A camera drone's landing leg folds on this piece, which hangs under the frame's flat face. Measure x outward and z up from the point on that face above the leg's pivot; y runs across.

1. Leg pivot: z -18.5, 6 mm pin in two 8 mm bushes; leg and flanges take 13.8 mm between them.
2. Crank: x -34, z -10.5, bushes 10 mm (front) and 8 mm (rear) outside; crank and flanges take 13.8 mm.
3. Servo in front: M2 at x -43 and -7, z -10.5.
4. Transmitter behind, to be cooled: four M2 on a 20 mm square about x -22, z -13.
5. 3 mm stop dowel from the rear: x -17, z -4.1.
6. M4 x 9 ball plunger along x, touching the crank at x -43, z -10.5.
7. Frame screws: M3 at x -44.5 and -4, y ±10.
8. Hard landing: 8.6 N m about x at the pivot; 475 N pushing pivot and crank apart.
9. Wet grass; 100 a year.

Two axes must stay parallel under load, so one piece holds both. It is a fork milled from 6061-T6 and anodised against wet grass; the metal also carries off the transmitter's heat.

The cheeks stand 14 mm apart, which leaves 0.2 mm beside the 13.8 mm stacks. Each is 6 mm thick, so the leg's bushes sit about 20 mm apart and the landing moment puts 8.6 N m / 20 mm = 430 N on each. With half of the 475 N at right angles to it, that is 490 N, or 11 MPa on an 8 mm seat 5.8 mm long. The frame's M3 screws, at y ±10, run into 6 mm deep threads in the middle of the cheeks.

Both cheeks are reamed in line before the fork is opened, while the block is still solid. The fork is open above and below, so the linkage drops in, and the frame closes it when screwed on. A 4.5 mm wall joins the cheeks at the inner end and takes the plunger's thread, level with the crank's axis.

The part in OpenSCAD (millimetres):

```openscad
/* Retract bracket. A fork whose top face lies at z = 0, with the leg's pivot at x = 160 and the front toward -y; its cheeks carry both the leg and the crank. The heights in the list below, such as pivot_z, count from 11.5 mm above the top face. */

$fn = 96;
eps = 0.01;

lead_in = 0.3;
dowel_press = 0.02;
tube = 10;
plate = 1.5;
deck_bottom = -tube - plate;
rib_y = 10;
keel_end = 173;
pivot_x = 160;
pivot_z = -30;
leg_raised = 10;
leg_swing = 85;
bracket_start = 109;
fork_start = 113.5;
bracket_bottom = -37;
cheek_in = 7;
cheek = 6;
bracket_screws = [115.5, 156];
servo_x = 126;
servo_z = -22;
servo_offset = 9;
servo_holes = 36;
crank_radius = 10.5;
crank_bushes = [[8, 10, 5.5, 15], [6, 8, 7, 12]];
rocker_radius = 14;
rocker_angle = 135;
link_width = 4.5;
over_centre = 6;
plunger_d = 4;
bush_d = 8;
transmitter_at = [138, -24.5];
transmitter_bolts = 20;

function polar(radius, angle) = radius * [cos(angle), sin(angle)];
function both_sides(points) = [for (p = points, side = [1, -1]) [p[0], side * p[1]]];
function rocker_pin(leg_angle) = [pivot_x, pivot_z] + polar(rocker_radius, leg_angle + rocker_angle);
function crank_pin(angle) = [servo_x, servo_z] + polar(crank_radius, angle);

rocker_down = rocker_pin(leg_raised - leg_swing);
crank_locked = atan2(rocker_down[1] - servo_z, rocker_down[0] - servo_x) + over_centre;
stop_d = 3;
stop_x = 143;  // the dowel that the link rests on past centre
stop_seat = stop_d - dowel_press;
link_slope = (rocker_down[1] - crank_pin(crank_locked)[1]) / (rocker_down[0] - crank_pin(crank_locked)[0]);
servo_screws = [for (side = [1, -1]) [servo_offset + side * servo_holes / 2, 0]];
stop_z = round(10 * (rocker_down[1] - link_slope * (rocker_down[0] - stop_x) + (link_width + stop_d) / 2 + 0.04)) / 10;
retract_screws = both_sides([for (x = bracket_screws) [x, rib_y]]);
transmitter_screws = both_sides([for (side = [1, -1]) [side * transmitter_bolts / 2, transmitter_bolts / 2]]);

half = cheek_in + cheek;
low = bracket_bottom - deck_bottom;
servo = [servo_x, servo_z - deck_bottom];
pivot = [pivot_x, pivot_z - deck_bottom];
stop = [stop_x, stop_z - deck_bottom];

// Extrudes a profile, with x to the right and z up, from that y toward -y.
module upright(y, depth) {
    translate([0, y, 0]) rotate([90, 0, 0]) linear_extrude(depth) children();
}

module rounded_outline(points, radius) {
    offset(r = radius) offset(delta = -radius) polygon(points);
}

// Round holes in a profile.
module holes(points, d) {
    for (p = points) translate(p) circle(d = d);
}

// The room between the cheeks, in plan; it runs out past their ends.
module bracket_fork() {
    translate([fork_start, -cheek_in])
        offset(r = 3.5) offset(delta = -3.5)
            square([keel_end - fork_start + 6.5, 2 * cheek_in]);
}

module bracket() {
    difference() {
        upright(half, 2 * half) difference() {
            rounded_outline([
                [bracket_start, 0], [bracket_start, low], [pivot_x + 6, low],
                [keel_end, low + 12], [keel_end, 0]
            ], 2);
            holes([pivot], bush_d);
        }
        translate([0, 0, low - eps]) linear_extrude(-low + 2 * eps) bracket_fork();

        // front cheek: crank bush and servo screws
        upright(1 - cheek_in, cheek + 1 + eps) {
            holes([servo], crank_bushes[0][1]);
            holes([for (s = servo_screws) servo + s], 2);
        }

        // rear cheek: crank bush, stop dowel and transmitter screws
        upright(half + eps, cheek + 1 + eps) {
            holes([servo], crank_bushes[1][1]);
            holes([stop], stop_seat);
            holes([for (s = transmitter_screws) transmitter_at + s - [0, deck_bottom]], 2);
        }

        // plunger
        translate([bracket_start - eps, 0, servo[1]]) rotate([0, 90, 0])
            cylinder(d = plunger_d, h = fork_start - bracket_start + 1 + eps);

        for (p = retract_screws)
            translate([p[0], p[1], -6]) cylinder(r = 1.5, h = 6 + eps);

        // lead-in of the stop dowel
        translate([stop[0], half + eps, stop[1]]) rotate([90, 0, 0])
            cylinder(r1 = stop_seat / 2 + lead_in + eps, r2 = stop_seat / 2 - eps, h = lead_in + 2 * eps);
    }
}

bracket();
```
